This upright shaft carries one swinging finger of a gripper. Heights are from the underside of its lower bearing.

- Lower bearing: needle rollers without an inner ring, 14 x 20 x 12, at 0 to 12; 1 mm free below.
- Gear: bore 22.00, at 15 to 27, pressed on over a 6 x 6 x 10 key. A thrust washer with a 24 mm bore lies under it.
- Upper bearing: 45 x 58 x 7, at 29 to 36, inner ring 49 across.
- Lip seal for a 45 mm shaft, at 37.5 to 41.5, pushed on from above.
- Finger: its face lies at 43, with a 16 mm centring recess 3.5 deep, four M6 screws on a 34 mm circle at 45°, and a 5 mm dowel 17 mm out along the finger. Gear key and finger point the same way.
- Worst load: 511 N sideways at 159, and 32 N m.
- 450 a year.

The shaft is widest at a collar between gear and upper bearing, so gear and key go on from below, bearing and seal from above. Its upper end is itself the flange for the finger.

The needles run directly on the steel. I take tempered 42CrMo4, induction harden the 14 mm journal to 56 HRC and grind all four seats in one holding, between centres. A seat lies at each end, so with plain ends a chuck would cover one of the four. Each end therefore has a centre hole of 60°, 2.5 mm with a 5.3 mm mouth. Needles want 58 HRC for their full rating; 56 costs about a tenth, which leaves about 7.6 of their static 8.5 kN. With about 2.9 kN on the needles, the journal's shoulder sees 2.9 kN x 8 mm / 269 mm³ = 86 MPa.

The gear seat is 22.03 for the press fit. A collar, 47 across and 2 thick, parts gear and bearing and touches only the inner ring. The 45.01 journal runs on under the seal's lip. Its last 3 mm taper to 41.5, so the lip slides on unhurt.

A 15.97 spigot, 3 high, centres the finger. Keyseat and dowel hole lie on one line, which passes the gear's angle on to the finger.

CAD program (CadQuery, mm):

```python
"""Finger shaft. Its upper end is the rotary flange. Keyseat and dowel point along the arm, +X."""

import math
import cadquery as cq

LEAD, SMALL_LEAD = 0.5, 0.3  # lead-in chamfers of seats and shaft ends
REAM_STOCK, REAM_ROOM = 0.2, 1  # a dowel hole's core is narrower and deeper by these
Z_FLOOR, Z_GEAR, GEAR_W, Z_CEILING = 51, 52, 12, 66
B6809 = (45, 58, 7, 49)
JOURNAL_FIT = 0.01
HK1412 = (14, 20, 12)
Z_NEEDLES = 37
DOWEL_FIT = 0.02
PRESS_FIT = 0.03
SLIP_FIT = 0.03
LIP_CONE_D, LIP_CONE_L = 41.5, 3  # the shaft's lead-in for its lip, to DIN 3760
GEAR_SEAT_D, COLLAR_D = 22, 47
KEY_W = 6
KEY_L = 10
KEYSEAT = 3.5
SPIGOT_D, SPIGOT_H, FLANGE_THREAD = 16, 3, 9.5
FLANGE_PCD, Z_ARM = 34, 80
ARM_DOWEL_D = 5
ARM_DOWEL_DEPTH = 6.5
CENTRE_D, CENTRE_MOUTH_D, CENTRE_DEPTH = 2.5, 5.3, 5  # in both ends, to grind all seats in one holding
THREAD = {3: (0.5, 3.4, 5.5, 2.5), 4: (0.7, 4.5, 7, 3), 5: (0.8, 5.5, 8.5, 4), 6: (1, 6.6, 10, 5), 8: (1.25, 9, 13, 6), 10: (1.5, 11, 16, 8), 12: (1.75, 13.5, 18, 10)}


def polar(radius, angle):
    return radius * math.cos(math.radians(angle)), radius * math.sin(math.radians(angle))


FLANGE_SCREWS = [polar(FLANGE_PCD / 2, 45 + 90 * k) for k in range(4)]
ARM_DOWEL = (FLANGE_PCD / 2, 0)


def point_length(d):
    """The cone of a 118 degree drill."""
    return d / 2 / math.tan(math.radians(59))


def drilled_depth(depth, pitch):
    """How deep the core hole of a blind thread goes at its full diameter."""
    return depth + 2 * pitch


def turned(profile):
    """A profile of (radius, z) points, revolved about Z."""
    return cq.Workplane("XZ").polyline(profile).close().revolve(360, (0, 0, 0), (0, 1, 0))


def tapped_hole(d, depth):
    """A blind thread, drawn at its major diameter, over its core hole."""
    pitch = THREAD[d][0]
    core, drilled = round(d - pitch, 1), drilled_depth(depth, pitch)
    return turned([(0, 0), (d / 2, 0), (d / 2, -depth), (core / 2, -depth), (core / 2, -drilled), (0, -drilled - point_length(core))])


def dowel_hole(d, depth):
    """A reamed blind hole over its core hole."""
    core, drilled = round(d - REAM_STOCK, 1), depth + REAM_ROOM
    return turned([(0, 0), (d / 2 + SMALL_LEAD, 0), (d / 2, -SMALL_LEAD), (d / 2, -depth), (core / 2, -depth), (core / 2, -drilled), (0, -drilled - point_length(core))])


def centre_hole_profile():
    """A 60 degree centre hole, with the pilot that keeps the centre's tip free."""
    mouth, pilot = CENTRE_MOUTH_D / 2, CENTRE_D / 2
    cone = (mouth - pilot) / math.tan(math.radians(30))
    return [(0, 0), (mouth, 0), (pilot, -cone), (pilot, -CENTRE_DEPTH), (0, -CENTRE_DEPTH - point_length(CENTRE_D))]


SHAFT_SEAT, SHAFT_COLLAR, SHAFT_JOURNAL, SHAFT_FLANGE = (z - Z_NEEDLES for z in (Z_FLOOR, Z_GEAR + GEAR_W, Z_CEILING, Z_ARM))
SHAFT_KEY, SHAFT_L = SHAFT_COLLAR - GEAR_W / 2, SHAFT_FLANGE + SPIGOT_H


def finger_shaft_profile():
    low, seat, collar = HK1412[0] / 2, (GEAR_SEAT_D + PRESS_FIT) / 2, COLLAR_D / 2
    high, spigot = (B6809[0] + JOURNAL_FIT) / 2, (SPIGOT_D - SLIP_FIT) / 2
    return [(low - LEAD, 0), (low, LEAD), (low, SHAFT_SEAT), (seat - SMALL_LEAD, SHAFT_SEAT), (seat, SHAFT_SEAT + SMALL_LEAD), (seat, SHAFT_COLLAR),
            (collar, SHAFT_COLLAR), (collar, SHAFT_JOURNAL), (high, SHAFT_JOURNAL), (high, SHAFT_FLANGE - LIP_CONE_L), (LIP_CONE_D / 2, SHAFT_FLANGE),
            (spigot, SHAFT_FLANGE), (spigot, SHAFT_L - LEAD), (spigot - LEAD, SHAFT_L)]


def keyseat():
    return (
        cq.Workplane("YZ")
        .workplane(offset=GEAR_SEAT_D / 2 - KEYSEAT)
        .center(0, SHAFT_KEY)
        .slot2D(KEY_L, KEY_W, 90)
        .extrude(KEY_W)
    )


shaft = turned([(0, 0), *finger_shaft_profile(), (0, SHAFT_L)])
for x, y in FLANGE_SCREWS:
    shaft = shaft.cut(tapped_hole(6, FLANGE_THREAD).translate((x, y, SHAFT_FLANGE)))
shaft = shaft.cut(dowel_hole(ARM_DOWEL_D - DOWEL_FIT, ARM_DOWEL_DEPTH).translate((*ARM_DOWEL, SHAFT_FLANGE)))
shaft = shaft.cut(keyseat())

centre_hole = turned(centre_hole_profile())
shaft = shaft.cut(centre_hole.rotate((0, 0, 0), (1, 0, 0), 180))
shaft = shaft.cut(centre_hole.translate((0, 0, SHAFT_L)))

result = shaft
```
